One shaft carries the whole rotor of a 400 W servo motor and is also its output. Datum is the mounting face; depths run rearward, in mm.

- Output: 14 h6, tip 30 ahead of the face, keyway 5 N9 x 3 deep, open at the tip, for a 16 long key.
- Front bracket: the shaft leaves through a 19 hole in its pilot, which stands 3 ahead of the face.
- Front bearing: bore 15, depth 1 to 12, inner ring 21.4 across.
- Rotor core: bore 18, depth 15 to 53, with a 2 thick ring at each end, bore 18.1. It must not slip at 3.82 N m.
- Rear bearing: bore 12, depth 64 to 72, inner ring 17.1 across.
- Encoder hub: bore 8 x 3.3 deep, starts at 72. It is held by an M3 x 8 screw on the axis, whose head seats at 77, and must clamp the rear bearing's inner ring.

Loads: 245 N radial at 25 ahead of the face, 68 N axial, 5000 rpm. All seats must run true. 20,000 a year.

All seats have to share one axis, so I turn the shaft from C45 bar and grind the seats between centres. Centre holes at both ends stay in the part.

A 21 mm collar, 1 mm thick, separates the front bearing from the rotor. The bearing goes on from the front and everything else from the rear, so the diameters fall from 18 to 15.5, 12 and 8 mm. The core's seat is 18.03 mm, for a shrink fit without a key. The journals are 0.006 mm over the bearings' bores, a light press.

The rear journal stops 0.3 mm short of the bearing's face, so the encoder hub clamps the ring and not the shaft. The M3 thread starts behind the rear centre hole.

Grinding reliefs, 0.25 mm deep, end three of the seats. The one just ahead of the collar is the most stressed section: 126 N x 57 mm on 14.5 mm gives 24 MPa, far below what C45 bears.

CAD program (FreeCAD, mm):

```python
"""Shaft. z = 0 lies in the mounting face and +z points to the tip, so depths are negative z; the keyway looks along +y."""

from math import radians, tan

import FreeCAD as App
import Part
from FreeCAD import Vector

LEAD_IN = 0.4
PILOT_HIGH = 3
FRONT_BEARING = (15, 35, 11, 21.4)  # 6202
REAR_BEARING = (12, 28, 8, 17.1)  # 6001
FRONT_BEARING_AT, REAR_BEARING_AT = 1, 64  # the rear one is located, so that the encoder's gap stays as the shaft warms
COLLAR_AT = FRONT_BEARING_AT + FRONT_BEARING[2]
LAMINATION, SHEETS, STACK_AT = 0.5, 76, 15
STACK = LAMINATION * SHEETS
SHAFT_D, SHAFT_OUT, TIP_CHAMFER = 14, 30, 0.7  # shaft end 14 h6
SHAFT_PLAY, KEY_FIT = 0.005, 0.015  # the middles of h6 and of the keyway's N9
KEY_WIDE = 5
KEY_DEEP = 3
KEY_LENGTH = 16
CENTRE_D, STUB_CENTRE_D = 3, 4
JOURNAL_FIT, CORE_FIT = 0.006, 0.03  # k5 journals; the core is shrunk on
COLLAR_D, CORE_BORE, NECK_D, STUB_D, STUB_END_AT = 21, 18, 15.5, 8, 75
RELIEF_WIDE, RELIEF_DEEP = 1.1, 0.25
STUB_PLAY, STUB_TAP_DEEP, TAP_RUN_OUT, CLAMP_GAP = 0.02, 7.5, 1.5, 0.3
BALANCE_THICK = 2
HUB_AT = REAR_BEARING_AT + REAR_BEARING[2]


def slope(angle):
    return tan(radians(angle))


def profile(*points):
    """Half of a round piece's section, as (radius, z)."""
    corners = [Vector(r, 0, z) for r, z in points]
    return Part.Face(Part.makePolygon(corners + corners[:1]))


def turned(*points):
    """A round piece about the z axis, from its half section."""
    return profile(*points).revolve(Vector(0, 0, 0), Vector(0, 0, 1), 360)


def shaft_profile():
    """The shaft's outline from tip to stub, as (radius, z)."""
    end, front, core, rear = (d / 2 for d in (SHAFT_D - SHAFT_PLAY, FRONT_BEARING[0] + JOURNAL_FIT, CORE_BORE + CORE_FIT, REAR_BEARING[0] + JOURNAL_FIT))
    stub = (STUB_D - STUB_PLAY) / 2
    core_from, core_to, rear_to = STACK_AT - BALANCE_THICK, STACK_AT + STACK + BALANCE_THICK + 1, HUB_AT - CLAMP_GAP
    return [(end - TIP_CHAMFER, SHAFT_OUT), (end, SHAFT_OUT - TIP_CHAMFER), (end, PILOT_HIGH + 0.5), (front, PILOT_HIGH - 0.5), (front, -COLLAR_AT),
            (COLLAR_D / 2, -COLLAR_AT), (COLLAR_D / 2, -core_from), (core, -core_from), (core, 0.8 - core_to), (core - 0.3, -core_to),
            (NECK_D / 2, -core_to), (NECK_D / 2, -REAR_BEARING_AT), (rear, -REAR_BEARING_AT), (rear, LEAD_IN - rear_to), (rear - LEAD_IN, -rear_to),
            (stub, -rear_to), (stub, LEAD_IN - STUB_END_AT), (stub - LEAD_IN, -STUB_END_AT)]


RELIEFS = [(FRONT_BEARING[0], RELIEF_WIDE - COLLAR_AT), (CORE_BORE, BALANCE_THICK - STACK_AT), (REAR_BEARING[0], -REAR_BEARING_AT)]

shaft = turned((0, SHAFT_OUT - CENTRE_D / 2 / slope(30)), (CENTRE_D / 2, SHAFT_OUT), *shaft_profile(), (0, -STUB_END_AT))
for diameter, z in RELIEFS:
    inside, outside = diameter / 2 - RELIEF_DEEP, (diameter + 1) / 2
    shaft = shaft.cut(turned((inside, z), (outside, z), (outside, z - RELIEF_WIDE), (inside, z - RELIEF_WIDE)))

# Keyway, open at the tip and round at its inner end
half, floor = (KEY_WIDE - KEY_FIT) / 2, SHAFT_D / 2 - KEY_DEEP
key_from, key_to = SHAFT_OUT - KEY_LENGTH, SHAFT_OUT + KEY_LENGTH
left, right = Vector(-half, floor, key_from), Vector(half, floor, key_from)
left_out, right_out = Vector(-half, floor, key_to), Vector(half, floor, key_to)
keyway = Part.Wire([
    Part.Arc(left, Vector(0, floor, key_from - half), right).toShape(),
    Part.LineSegment(right, right_out).toShape(),
    Part.LineSegment(right_out, left_out).toShape(),
    Part.LineSegment(left_out, left).toShape(),
])
shaft = shaft.cut(Part.Face(keyway).extrude(Vector(0, KEY_DEEP, 0)))

# Centre hole and M3 thread for the encoder hub's screw
tap_end, major, minor = STUB_TAP_DEEP - STUB_END_AT, 3 / 2, 2.5 / 2
shaft = shaft.cut(turned((0, -STUB_END_AT), (STUB_CENTRE_D / 2, -STUB_END_AT), (major, (STUB_CENTRE_D / 2 - major) / slope(30) - STUB_END_AT), (major, tap_end),
                         (minor, tap_end), (minor, tap_end + TAP_RUN_OUT), (0, tap_end + TAP_RUN_OUT + minor * slope(20))))

result = shaft.removeSplitter()
Part.show(result)
```
